Between two hinged doors on the right front of a lab instrument there is a gap that needs a fixed cover, removable from inside the cabinet.

Take the bay's left edge and the lower door's top edge as zero, and the cabinet's steel front as y = 0, forward positive. The upper door begins at z 114.5 mm. The bay is 137 wide. Both doors have their face at y = 75, a 45 radius at the right front corner and their rims at y = 13; the cover must continue that line.

The steel has 5.5 holes at x 24 and 96, z 24 and 78. In front of it lies a plastic frame, up to y = 8, with a window from x 16 to 105 and z 16 to 100.

It sees knocks, wiping and the odd push by hand. Yearly need: 2,000.

The cover has to look like one piece with two moulded doors, so it is moulded too, in flame-retardant ABS: a box open at the back, with 3 mm walls and 0.6° of draft. It is 112.5 high, which leaves 1 to each door, and its rim stops at y = 13 like theirs.

Nothing may show from the front, so it is held from behind. Four posts run back from the front wall, through the frame's window, to the steel. They are 72 long and stand 13 beyond the rim. That way the screws pull on the steel and not on the plastic frame, and a push on the face goes straight down the posts.

Each post is 11 across at its tip, with a 6 mm seat for an M5 heat-set insert, 8 long. Below the seat it is cored out to the front wall, so that no solid lump stands behind the face. That is not enough to keep sink marks away: with the draft, the post is 12.5 across outside and 4.7 inside at its foot, so its wall is 3.9 thick there, and behind a 3 mm face it should be no more than about 1.8. On a plain face, four faint rings would show on the front. So the inside of the face has a groove 1 deep and 2 wide round each foot, which takes away some of the lump. The groove's floor follows the face, because the two right-hand posts stand where the corner begins to curve, and a flat floor would leave only 0.2 of plastic there.

The outside has a fine spark-eroded texture to hide the rest. It is no rougher than Ra 1.1 µm, so that the sides still leave the mould with 0.6° of draft. The doors' designer is asked for the same texture in both their moulds, or the three will not look like one piece.

The model, in FreeCAD:

```python
"""Middle cover.

The origin is the cabinet's, not the brief's, and y runs backward from the doors' faces:
x here is the brief's x + 308, y is 75 - the brief's y, and z is the brief's z + 190.
The outside is spark-eroded, no rougher than Ra 1.1 um; this texture isn't drawn.
"""

import FreeCAD as App
import Part
from FreeCAD import Vector
from math import cos, radians, sin, tan


def grid(us, vs):
    return [(u, v) for u in us for v in vs]


WIDTH = 445
FRONT = 75
WALL = 3.0
DRAFT = 0.6
POST_D, INSERT_D, INSERT_LENGTH = 11, 6, 8  # post and seat for an M5 heat-set insert, whose knurl melts into the seat's wall
FOOT_GROOVE = (2, 1)  # width and depth of the groove round a post's foot, against sink marks
BAY_X = (308, WIDTH)
BAY_RIM = 62
CORNER = 45
MIDDLE_COVER_Z = (191, 303.5)
MIDDLE_BOSSES = grid((332, 404), (214, 268))


def rounded(before, corner, after, r):
    """Start, middle and end of the arc that rounds a corner."""
    a, b = (before - corner).normalize(), (after - corner).normalize()
    half = a.getAngle(b) / 2
    middle = corner + (a + b).normalize() * (r / sin(half) - r)
    return corner + a * (r / tan(half)), middle, corner + b * (r / tan(half))


def cones(points, d0, d1, y0, y1):
    """Cones that run forward from y0 to y1."""
    return [Part.makeCone(d0 / 2, d1 / 2, y0 - y1, Vector(x, y0, z), Vector(0, -1, 0)) for x, z in points]


def spread(length):
    """What the draft adds to a diameter over this length."""
    return 2 * length * tan(radians(DRAFT))


def posts(cover, points, tip):
    """Bosses with a seat for an insert, cored out down to the wall."""
    foot = WALL / 2
    room = cover_body(foot, tip + 1)
    bosses = [c.common(room) for c in cones(points, POST_D, POST_D + spread(tip - foot), tip, foot)]
    cover = cover.fuse(bosses).removeSplitter()

    bore, seat = INSERT_D, tip - INSERT_LENGTH
    holes = [Part.makeCylinder(bore / 2, INSERT_LENGTH, Vector(x, seat, z), Vector(0, 1, 0)) for x, z in points]
    room = cover_body(WALL, tip + 1)
    pins = [c.common(room) for c in cones(points, bore, bore - spread(seat), seat, 0)]
    return cover.cut(holes).cut(pins)


def foot_grooves(cover, points, tip):
    """Grooves round the posts' feet, whose floor follows the front wall; the posts, added later, fill their middles."""
    width, depth = FOOT_GROOVE
    d = POST_D + spread(tip) + 2 * width
    room = cover_body(WALL - depth)
    discs = [c.common(room) for c in cones(points, d + spread(tip), d, tip, 0)]
    return cover.cut(discs)


def cover_body(wall, back=BAY_RIM):
    """A drafted box that opens backward, with its front cut to a plan; wall moves its faces inward."""
    lean = tan(radians(DRAFT))
    low, high = MIDDLE_COVER_Z
    front_in, back_in = (wall + (BAY_RIM - y) * lean for y in (-1, back))
    x = BAY_X[0] - 8
    side = Part.makePolygon([
        Vector(x, -1, low + front_in),
        Vector(x, back, low + back_in),
        Vector(x, back, high - back_in),
        Vector(x, -1, high - front_in),
        Vector(x, -1, low + front_in),
    ])
    box = Part.Face(side).extrude(Vector(BAY_X[1] - BAY_X[0] + 16, 0, 0))
    plan = round_plan(wall, back + 10, low - 10)
    return box.common(plan.extrude(Vector(0, 0, high - low + 20)))


def round_plan(wall, back, z):
    """A cover's plan with a large radius at its right front corner."""
    lean = tan(radians(DRAFT))
    front_in, back_in = (wall / cos(radians(DRAFT)) + (BAY_RIM - y) * lean for y in (wall, back))
    back_left = Vector(BAY_X[0] + back_in, back, z)
    front_left = Vector(BAY_X[0] + front_in, wall, z)
    front_right = Vector(BAY_X[1] - front_in, wall, z)
    back_right = Vector(BAY_X[1] - back_in, back, z)
    left = rounded(back_left, front_left, front_right, max(2 - wall, 1))
    right = rounded(front_left, front_right, back_right, CORNER - wall)
    outline = [
        Part.LineSegment(back_left, left[0]),
        Part.Arc(*left),
        Part.LineSegment(left[2], right[0]),
        Part.Arc(*right),
        Part.LineSegment(right[2], back_right),
        Part.LineSegment(back_right, back_left),
    ]
    return Part.Face(Part.Wire([e.toShape() for e in outline]))


cover = cover_body(0).cut(cover_body(WALL))
cover = foot_grooves(cover, MIDDLE_BOSSES, FRONT)
cover = posts(cover, MIDDLE_BOSSES, FRONT)

result = cover.removeSplitter()
Part.show(result)
```
